- Outer tube of a camera gimbal's handle. The hand closes round it, and the user unscrews it to change the cells.
- Datum: lower end face, on the axis. The neighbours bear on both ends, 102.5 mm apart.
- Below: a bonded cap with a male M42 x 1 thread from 2 to 7 mm.
- Above: the control housing's male M43 x 1 thread from 92.5 to 100.5 mm. A ring 45.3 mm across bears on the upper end.
- Inside: an insulating liner, 41.8 mm outside, glued in from 8 to 91.5 mm. It enters from the upper end.
- Outside: no more than 50 mm across.
- Load: 31 N m of bending at the lower end, when the gimbal is held level by its base in a 2 g jolt.
- Sweaty hands, dry weather.
- 50,000 a year.

The part is round, thin and threaded at both ends, so I turn it from 6061 tube and anodise it black.

The bore between the threads is 42.4 mm, which leaves 0.3 mm round the liner for adhesive. An M43 x 1 thread has a minor diameter of about 41.9 mm, so the 41.8 mm liner just passes through it.

With 44.5 mm outside, the wall is 1.05 mm and the section modulus about 1,520 mm³. The 31 N m then gives 20 MPa, far below yield.

At the upper end that diameter would leave only 0.75 mm outside the M43 thread. I therefore raise the last 21.5 mm to a 45.5 mm collar, which leaves 1.25 mm. The collar is knurled, since this is where the user turns the tube. A short cone leads up to it.

The model, in CadQuery:

```python
"""Grip tube. z = 0 lies on the axis, 22.5 below the lower end face that is the brief's datum; the upper end is toward +z."""

import cadquery as cq

GRIP_D, KNURL_D = 44.5, 45.5
BASE_TOP, COLLAR_Z, GRIP_TOP = 22.5, 103.5, 125
GRIP_BORE = 42.4
BASE_THREAD = 42
GRIP_THREAD = 43
THREAD_L = 8

GRIP_ROOM, COLLAR_STEP = (BASE_TOP + THREAD_L, GRIP_TOP - THREAD_L - 3), (KNURL_D - GRIP_D) / 2  # the bore between the threads
GRIP_PROFILE = [
    (BASE_THREAD / 2, BASE_TOP + 0.1), (BASE_THREAD / 2 + 0.1, BASE_TOP),
    (GRIP_D / 2 - 0.2, BASE_TOP), (GRIP_D / 2, BASE_TOP + 0.2),
    (GRIP_D / 2, COLLAR_Z - COLLAR_STEP), (KNURL_D / 2, COLLAR_Z),
    (KNURL_D / 2, GRIP_TOP - 0.3), (KNURL_D / 2 - 0.3, GRIP_TOP),
    (GRIP_THREAD / 2 + 0.1, GRIP_TOP), (GRIP_THREAD / 2, GRIP_TOP - 0.1),
    (GRIP_THREAD / 2, GRIP_ROOM[1]), (GRIP_BORE / 2, GRIP_ROOM[1]),
    (GRIP_BORE / 2, GRIP_ROOM[0]), (BASE_THREAD / 2, GRIP_ROOM[0]),
]

result = cq.Workplane("XZ").polyline(GRIP_PROFILE).close().revolve(360, (0, 0, 0), (0, 1, 0))
```
